Each jaw of a rail lifting clamp is built on one deck, which joins hinge lugs, lever arms and roller supports.

Datum: x from the closing plane, y from mid-length, z from the hinge axis.
- Top face at z = -46. The rail's top is at z = -94; keep 15 mm clear of it.
- Lugs 25 mm thick stand at y = ±101 on one jaw and ±176 on the other, with tabs reaching in to x = 13.5.
- A pair of arms, 90 mm over the outside, hooks over the outer edge at x = 144, y = 0.
- Ribs carry the rollers from below at y = ±120.
- Grease nipples at y = ±220 point up and outward at 45°; their axes pass x = 157 at z = -76. A grease coupler is 15 mm wide.
- Length at most 600 mm.

A cylinder pushes on the arms with 19.6 kN, up to 220 mm above the deck's middle when the jaws stand open; that brings in up to 4.3 kN·m of twist. The decks must not touch when closed. 120 a year.

The deck is a torsion bar between the arms and the ribs. Half the twist goes each way, through a section 132 mm wide at the lug notches and their reliefs. In 30 mm plate that gives 2.15 × 10⁶ / (0.29 × 132 × 30²) = 62 MPa of shear, so S355 is ample and the jaw stays stiff.

It is profile cut flat, with no machining. Notches 12 mm deep place the lugs and one 4 mm deep places the arms. Each is 1 mm wider than what it takes and has relieved corners, so square plates seat fully. All four lug notches are cut in every deck; one shape then serves both jaws, and two notches stay empty.

The inner edge stops 1.5 mm short of the closing plane, which leaves 3 mm between decks. Toward the ends the plate narrows from 146.5 mm to lobes of 55 mm radius. At full width its edge would pass 6.6 mm from the nipple's axis, too close for the coupler.

The model, in CadQuery:

```python
"""Deck. Here z = 0 is its underside, which lies at z = -76 from the hinge axis."""

from math import acos, atan2, cos, hypot, sin
import cadquery as cq

PLATE = 12
LUG_T = 25
DECK_T = 30
SLIP = 0.5
WASHER_T = 2
LUG_NOTCH = 12
ARM_NOTCH = 4
CORNER_RELIEF = 2.5
CHEEK_Y = 126
SPACER_L = 8
SHIM_T = 2
LUG_GAP = SPACER_L + SHIM_T + WASHER_T + SLIP  # room for the fillets on lug and hinge plate
INNER_LUG_Y = CHEEK_Y - LUG_GAP - LUG_T / 2
OUTER_LUG_Y = CHEEK_Y + LUG_T + LUG_GAP + LUG_T / 2
DECK_W = 148
DECK_L = 540
DECK_SIDE = 326
LOBE_R = 55
SEAM = 3
ARM_GAP = 66


def tangent(point, centre, radius, side):
    """Where a line from the point touches the circle."""
    dx, dy = point[0] - centre[0], point[1] - centre[1]
    angle = atan2(dy, dx) + side * acos(radius / hypot(dx, dy))
    return centre[0] + radius * cos(angle), centre[1] + radius * sin(angle)


def notch(thickness, depth):
    """A seat for a plate in an edge along x, open toward -y, with reliefs in its corners."""
    width = thickness + 2 * SLIP
    return (
        cq.Workplane("XY")
        .rect(width, 2 * depth)
        .extrude(DECK_T)
        .pushPoints([(-width / 2, depth), (width / 2, depth)])
        .circle(CORNER_RELIEF)
        .extrude(DECK_T)
    )


lobe, corner = (SEAM / 2 + LOBE_R, DECK_L / 2 - LOBE_R), (DECK_W, DECK_SIDE / 2)
touch = tangent(corner, lobe, LOBE_R, 1)
plate = (
    cq.Workplane("XY")
    .moveTo(SEAM / 2, -lobe[1])
    .lineTo(SEAM / 2, lobe[1])
    .threePointArc((lobe[0], DECK_L / 2), touch)
    .lineTo(*corner)
    .lineTo(corner[0], -corner[1])
    .lineTo(touch[0], -touch[1])
    .threePointArc((lobe[0], -DECK_L / 2), (SEAM / 2, -lobe[1]))
    .close()
    .extrude(DECK_T)
)

# One deck serves either jaw, so it has seats for both pairs of lugs
lug_seat = notch(LUG_T, LUG_NOTCH).rotate((0, 0, 0), (0, 0, 1), -90)
for y in (INNER_LUG_Y, OUTER_LUG_Y):
    for side in (1, -1):
        plate = plate.cut(lug_seat.translate((SEAM / 2, side * y, 0)))

arm_seat = notch(ARM_GAP + 2 * PLATE, ARM_NOTCH).rotate((0, 0, 0), (0, 0, 1), 90)
plate = plate.cut(arm_seat.translate((DECK_W, 0, 0)))

result = plate
```
